An obstacle radar looks forward from a hollow in the front of a drone's plastic spray tank. Something must hold it there. The datum is the midpoint between two M4 inserts in a level, downward-facing seat of the tank.

- Inserts: 20 mm to each side of the datum. Moulding shrinkage may shift them by a few tenths of a millimetre.
- Seat: it lies in a hollow 70 mm wide that ends 15 mm behind the datum.
- Radar: 110 g, 70 x 78 mm. Its flat, upright back lies 35 mm ahead of the datum, with M3 threads 53 mm up and 22 mm to each side.
- Tank: its wall rises 23 mm ahead of the datum, and the hollow's ceiling is 96 mm up.
- The radar is mounted first; then both go in from the front.
- Wet, with vibration. Volume: 2,000 a year.

A level seat and an upright radar back call for an angle, and at 2,000 a year the cheapest one is a sheet cut by laser and bent once. I take 5052-H32, 1.5 mm thick. It bends to an inside radius of 1.5 mm without cracking and stands wet use bare.

The foot lies flat under the seat, 60 mm wide in a 70 mm hollow, and ends 10 mm behind the inserts. Its two holes are 5 mm for M4 screws, which takes up the tank's shrinkage.

The upright stands against the radar's back, in the 12 mm between radar and tank. That leaves 10.5 mm behind it for the heads of the M3 screws. It rises 84.5 mm above the seat, under the 96 mm ceiling, and backs most of the radar's height.

The load is small: 110 g at three times its weight is 3.2 N. No gusset or second bend is needed.

The model, in build123d:

```python
"""Radar bracket. Its foot lies in a hollow under the tank; the upright carries the radar.
Front is -y, and z = 0 is the foot's underside: the datum between the inserts lies at x = 0, y = -130, z = 1.5.
RADAR_Z and RADAR_SEAT are heights above the ground."""

import math
from build123d import *

DRAFT = 1
CLEAR = {2.2: 2.5, 2.9: 3.3, 3: 3.4, 4: 4.5, 5: 5.5}  # clearance holes by screw
PLATE_T = 1.5
BEND_R = 1.5
RADAR_Z = 337
RADAR_BACK = -165
RADAR_SEAT = 284
RADAR_BRACKET_W = 60
RADAR_BRACKET_H = 83
RADAR_FOOT_L = 42
RADAR_FEET, RADAR_SCREWS = [(-20, -130), (20, -130)], [(-22, RADAR_Z), (22, RADAR_Z)]
CUT = Mode.SUBTRACT
FRONT = [0, -1, 0]
ALONG_Y = Plane(origin=(0, 0, 0), x_dir=(1, 0, 0), z_dir=(0, 1, 0))


def lean(length, angle=DRAFT):
    return length * math.tan(math.radians(angle))


def outline(points, r=0):
    """A face inside the points, with its corners rounded."""
    turn = sum(a[0] * b[1] - a[1] * b[0] for a, b in zip(points, points[1:] + points[:1]))
    face = Face(Wire.make_polygon([(*p, 0) for p in (points if turn > 0 else points[::-1])]))
    return face.fillet_2d(r, face.vertices()) if r else face


def oblong(w, h, r=0, x=0, y=0):
    return outline([(x - w / 2, y - h / 2), (x + w / 2, y - h / 2), (x + w / 2, y + h / 2), (x - w / 2, y + h / 2)], r)


def pad(face, start, end, draft=0, plane=Plane.XY, mode=Mode.ADD):
    """Extrudes a face from one level of the plane to another; it narrows by the draft on its way."""
    solid = Solid.extrude(face, (0, 0, end - start))
    if draft:
        sides = [f for f in solid.faces() if abs(f.normal_at().Z) < 0.5]
        solid = solid.draft(sides, Plane.XY, math.copysign(1, end - start) * draft)
    add(solid.moved(plane.location * Pos(0, 0, start)), mode=mode)


def turned(profile, plane=Plane.XY, mode=Mode.ADD, arc=360, start=0):
    """Revolves a profile of (radius, height) about the plane's normal."""
    section = outline(list(profile)).moved(Rot(0, 0, start) * Plane.XZ.location)
    add(Solid.revolve(section, arc, Axis.Z).moved(plane.location), mode=mode)


def peg(d, start, end, draft=0, plane=Plane.XY, mode=Mode.ADD):
    """A round boss along the plane's normal; it narrows by the draft on its way."""
    turned([(0, start), (d / 2, start), (d / 2 - lean(abs(end - start), draft), end), (0, end)], plane, mode)


def bore(d, start, end, draft=0, plane=Plane.XY):
    """A round hole; it widens by the draft on its way."""
    peg(d, start, end, -draft, plane, CUT)


def upturn(length, width, t, angle=90):
    """A flange bent up from a sheet that lies on z = 0 and ends one bend radius short of x = 0; length is its straight part."""
    edge = oblong(t, width, 0, BEND_R + t / 2).moved(Pos(-BEND_R, 0, t + BEND_R) * Rot(0, 90, 0))
    axis = Axis((-BEND_R, 0, t + BEND_R), FRONT)
    return Solid.revolve(edge, angle, axis).fuse(Solid.extrude(edge.rotate(axis, angle), Vector(length, 0, 0).rotate(Axis.Y, -angle)))


inner, under = RADAR_BACK + PLATE_T, RADAR_SEAT - PLATE_T
upright = upturn(RADAR_BRACKET_H, RADAR_BRACKET_W, PLATE_T).moved(Pos(0, inner) * Rot(0, 0, -90))
with BuildPart() as bracket:
    pad(oblong(RADAR_BRACKET_W, RADAR_FOOT_L, 0, 0, inner + BEND_R + RADAR_FOOT_L / 2), 0, PLATE_T)
    add(upright)
    with Locations(*RADAR_FEET):
        bore(CLEAR[4] + 0.5, 0, PLATE_T)
    with Locations(*[(x, 0, z - under) for x, z in RADAR_SCREWS]):
        bore(CLEAR[3], RADAR_BACK, inner, plane=ALONG_Y)

result = bracket.part
```
